- Removable wall at the back of a gas cabinet, and the way in for its ventilating air.
- Covers an opening 760 wide and 2,000 high. Panels stand side by side at 800 pitch and share the 40 mm posts between them.
- M6 threads in the posts: 390 either side of the opening's centre, at mid-height and 900 above and below it.
- Air: about 1,330 m³/h through each panel, at 5 m/s or less, entering low so that it sweeps the room on its way to the roof.
- Hands must stay out.
- One person takes it off from outside.
- 60 a year.

The panel lies on the posts, so its sides are backed by steel and stay flat. It is 798 mm wide, which leaves 2 mm between neighbours. Only top and bottom need stiffening: there the sheet is folded in 25 mm. Those flanges are 754 mm long and drop into the 760 mm opening.

For the air I cut 168 slots of 80 x 8 mm, six across and 28 high, centred 600 mm below the panel's middle. Together they open 0.105 m², so 0.37 m³/s enters at 3.5 m/s. At 8 mm wide they keep hands out.

Six 6.6 mm holes take the M6 screws. Material is 2 mm DC01, laser cut, folded twice and powder coated. The laser cuts the slots with the outline, so they need no punch.

The part in build123d (millimetres):

```python
"""Rear panel."""

from build123d import *

BASE_H = 200
SHEET = 2
OPENING_H = 2000
MULLION = 40
DOOR_Z = BASE_H + OPENING_H / 2
SIDE_W = 760
SIDE_PITCH = SIDE_W + MULLION
DOOR_GAP = 3
DOOR_D = 25
REAR_SCREW_X, REAR_SCREW_Y = SIDE_W / 2 + 10, (-900, 0, 900)
INLET_SLOT, INLET_GRID, INLET_Z = (80, 8), (105, 24, 6, 28), 600  # air inlets of the process room, in the rear panels
CUT = Mode.SUBTRACT


def grid(xs, ys):
    return [(x, y) for x in xs for y in ys]


def block(x0, x1, y0, y1, z0, z1, mode=Mode.ADD):
    with Locations(((x0 + x1) / 2, (y0 + y1) / 2, (z0 + z1) / 2)):
        Box(abs(x1 - x0), abs(y1 - y0), abs(z1 - z0), mode=mode)


def rod(d, z0, z1, *spots, mode=Mode.ADD):
    with Locations(*spots or [(0, 0)]), Locations((0, 0, (z0 + z1) / 2)):
        Cylinder(d / 2, abs(z1 - z0), mode=mode)


def bore(d, z0, z1, *spots):
    rod(d, z0, z1, *spots, mode=CUT)


def folded(points, t, plane, r=None):
    """The section of a folded sheet from its middle line; the inner radius is one thickness unless r is given."""
    with BuildSketch(plane) as face:
        with BuildLine():
            FilletPolyline(*points, radius=(r or t) + t / 2)
        trace(line_width=t)
    return face.sketch


def pan(w, h, depth, sides="LRTB", t=SHEET, flange_l=None):
    """A sheet with its outer face on z = 0 and flanges folded inward at the left, right, top and bottom."""
    x0, x1, y0, y1 = (s * (size / 2 - 2 * t * (side in sides)) for s, size, side in ((-1, w, "L"), (1, w, "R"), (-1, h, "B"), (1, h, "T")))
    with BuildPart() as p:
        block(x0, x1, y0, y1, -t, 0)
        for side in sides:
            s = 1 if side in "RT" else -1
            half, plane, length = (w / 2, Plane.XZ.offset(-(y0 + y1) / 2), y1 - y0) if side in "LR" else (h / 2, Plane.YZ, flange_l or x1 - x0)
            fold = [(s * (half - 3 * t), -t / 2), (s * (half - t / 2), -t / 2), (s * (half - t / 2), -depth)]
            extrude(folded(fold, t, plane), length / 2, both=True)
    return p.part


with BuildPart() as p:
    add(pan(SIDE_PITCH - 2, OPENING_H - 2 * DOOR_GAP, DOOR_D, "TB", flange_l=SIDE_W - 2 * DOOR_GAP))
    bore(6.6, -SHEET, 0, *grid((-REAR_SCREW_X, REAR_SCREW_X), REAR_SCREW_Y))
    with BuildSketch(), Locations((0, INLET_Z - DOOR_Z)), GridLocations(*INLET_GRID):
        SlotOverall(*INLET_SLOT)
    extrude(amount=-SHEET, mode=CUT)

result = p.part
```
